The rotor cap carries the load, joins it to the magnets and passes cables through the middle. z is from the output face.

- Load: 4 kg, centre 80 mm ahead and 60 mm off the axis, 10 N m peak; 41 mm spigot, 1.5 high; eight M5 screws on 55, entering 6 mm; 34 mm cable passage.
- Sleeve: bore 115, outside 120, z 2–36.
- Magnets: 42, each 6.5 wide and 2 thick, glued evenly against its bore, z 7–32.
- Bearing inner rings: bore 45, 7 wide, from z 11.65 and 25.5; the rear one slides under a 110 N spring.
- Encoder hub: bore 45, z 34–39.6; 3 mm round key, z 34.5–39.5; then a 0.8 mm snap ring for a 43.6 groove.
- Fixed parts: windings from z 3.4, radii 34–54; bearing tube from z 11; stator from z 6.5, bore 70, outside 110; frame at z 46.5.

Dry rooms, 500 a year.

The magnets and the encoder have to run true to the bearings. I make web and shaft one piece of 6061-T6 and turn shaft, seats and spigot in one chucking.

- The bore is 38 mm and the shaft 44.97 mm before anodising, so the wall is 3.5 mm. The finished seat may reach 44.99 mm, and the rear ring still slides on at room temperature.
- The web is 2.3 mm thick and clears the windings by 1.1 mm.
- A 66 mm boss reaches back to z = 10, inside the stator's bore. It gives the M5 threads their 6.5 mm and leaves 1.1 mm under the drill points.
- The spigot is 115.1 mm, a press fit in the sleeve, against a 2 mm rim.
- Forty-two slots in the spigot's end leave fingers 2 mm long. They space the magnets and take their torque.
- A half-round keyway, open to the shaft's end, takes the hub's key.
- The shaft ends at z = 46, which is 0.5 mm short of the frame.

CAD program (CadQuery, mm):

```python
"""Rotor cap."""

from math import cos, radians, sin, tan
import cadquery as cq

OD = 120
LENGTH = 46.5
BORE = 38
RIM = 2
RIM_CHAMFER = 0.6
RUNNING_GAP = 0.5
EDGE = 0.3
LEAD_IN = 0.5
RECESS_D, RECESS_DEPTH = 41, 2
OUTPUT_PCD, OUTPUT_HOLES = 55, 8
M5 = (5, 0.8, 5.6)
DRILL_POINT = 140
RUN_OUT = 2  # pitches of plain hole under a blind thread
OUTPUT_THREAD = 6.5
POLES = 42
SLEEVE_BORE, SLEEVE_PRESS = 115, 0.1  # at -20 C the aluminium spigot has shrunk by half of the press
MAGNET_WIDTH = 6.5
MAGNET_PLAY = 0.1
MAGNET_Z = 7
FINGER, SPIGOT_BORE = 2, 111.4
WEB = 2.3
BOSS_D, BOSS_Z = 66, 10
BEARING_BORE = 45
BEARING_WIDTH = 7
INNER_SHOULDER_D = 48.5
FRONT_BEARING_Z, BEARING_SPACE = 11.5, 7
STAND_OUT = 0.15  # the preload draws the front inner ring this far to the rear, by the bearing's play and its rings' mean undersize. The shaft's shoulder allows for it, and so keeps the encoder's gap
SHAFT_D = BEARING_BORE - 0.03
SPRING_HEIGHT = 1.5
SHOULDER_Z = FRONT_BEARING_Z + STAND_OUT
REAR_BEARING_Z = FRONT_BEARING_Z + BEARING_WIDTH + BEARING_SPACE
SPRING_Z = REAR_BEARING_Z + BEARING_WIDTH
HUB_Z = SPRING_Z + SPRING_HEIGHT
SHAFT_END, SHAFT_LEAD_IN = LENGTH - RUNNING_GAP, 1
RING_THICK = 1.6
HUB_FLANGE = 4
HUB_LENGTH = HUB_FLANGE + RING_THICK
HUB_KEY_LENGTH = 5
HUB_KEYWAY = 3.2
CLIP_BORE = 43.6
CLIP_THICK = 0.8
GROOVE_WIDTH = 0.9
CLIP_Z = HUB_Z + HUB_LENGTH
GROOVE_Z = CLIP_Z + CLIP_THICK - GROOVE_WIDTH
HUB_KEY_Z = GROOVE_Z - HUB_KEY_LENGTH
OUTPUT_ANGLES = [(k + 0.5) * 360 / OUTPUT_HOLES for k in range(OUTPUT_HOLES)]
CAP_BORE = [(RECESS_D, 0, LEAD_IN), (RECESS_D, RECESS_DEPTH), (BORE, RECESS_DEPTH, EDGE), (BORE, SHAFT_END, LEAD_IN)]
CAP_GROOVE = [(SHAFT_D, GROOVE_Z + GROOVE_WIDTH), (CLIP_BORE, GROOVE_Z + GROOVE_WIDTH), (CLIP_BORE, GROOVE_Z), (SHAFT_D, GROOVE_Z)]
CAP_SHAFT = [
    (SHAFT_D, SHAFT_END, SHAFT_LEAD_IN), *CAP_GROOVE, (SHAFT_D, SHOULDER_Z), (INNER_SHOULDER_D, SHOULDER_Z),
    (INNER_SHOULDER_D, BOSS_Z), (BOSS_D, BOSS_Z, LEAD_IN),
]
CAP_WEB = [(BOSS_D, WEB), (SPIGOT_BORE, WEB), (SPIGOT_BORE, MAGNET_Z + FINGER)]
CAP_RIM = [(SLEEVE_BORE + SLEEVE_PRESS, MAGNET_Z + FINGER, LEAD_IN), (SLEEVE_BORE + SLEEVE_PRESS, RIM), (OD, RIM), (OD, 0, RIM_CHAMFER)]


def polar(r, angle):
    return r * cos(radians(angle)), r * sin(radians(angle))


def chamfered(corners):
    """A closed turned outline as (radius, z) points, with its chamfers cut."""
    points, plain = [], [cq.Vector(c[0] / 2, c[1]) for c in corners]
    for k, corner in enumerate(corners):
        here, beside = plain[k], (plain[k - 1], plain[(k + 1) % len(plain)])
        points += [here + (other - here).normalized() * corner[2] for other in beside] if len(corner) > 2 else [here]
    return [(p.x, p.y) for p in points]


def turned(corners):
    return cq.Workplane("XZ").polyline(chamfered(corners)).close().revolve(360, (0, 0, 0), (0, 1, 0))


def drill_depth(thread, depth):
    """To the tip of the tap drill, for a blind thread of that depth."""
    d, pitch, _ = thread
    return depth + RUN_OUT * pitch + (d - pitch) / 2 / tan(radians(DRILL_POINT / 2))


def blind_thread(thread, depth):
    """What countersink, tap drill and tap take out of a face at z = 0, downward."""
    d, pitch, sink = thread
    return turned([
        (0, 0), (sink, 0), (d, (d - sink) / 2), (d, -depth), (d - pitch, -depth),
        (d - pitch, -depth - RUN_OUT * pitch), (0, -drill_depth(thread, depth)),
    ])


output_hole = blind_thread(M5, OUTPUT_THREAD).rotate((0, 0, 0), (1, 0, 0), 180)
cap = turned(CAP_BORE + CAP_SHAFT + CAP_WEB + CAP_RIM)

# The fingers that stay between these slots space the magnets and carry their torque
slots = (
    cq.Workplane("XY", origin=(0, 0, MAGNET_Z))
    .polarArray(SLEEVE_BORE / 2, 0, 360, POLES)
    .rect(MAGNET_WIDTH, MAGNET_WIDTH + MAGNET_PLAY)
    .extrude(FINGER)
)
cap = cap.cut(slots)

# Half of the way for the hub's round key
keyway = (
    cq.Workplane("XY", origin=(BEARING_BORE / 2, 0, HUB_KEY_Z))
    .circle(HUB_KEYWAY / 2)
    .extrude(SHAFT_END - HUB_KEY_Z)
)
cap = cap.cut(keyway)

for a in OUTPUT_ANGLES:
    cap = cap.cut(output_hole.translate((*polar(OUTPUT_PCD / 2, a), 0)))

result = cap
```
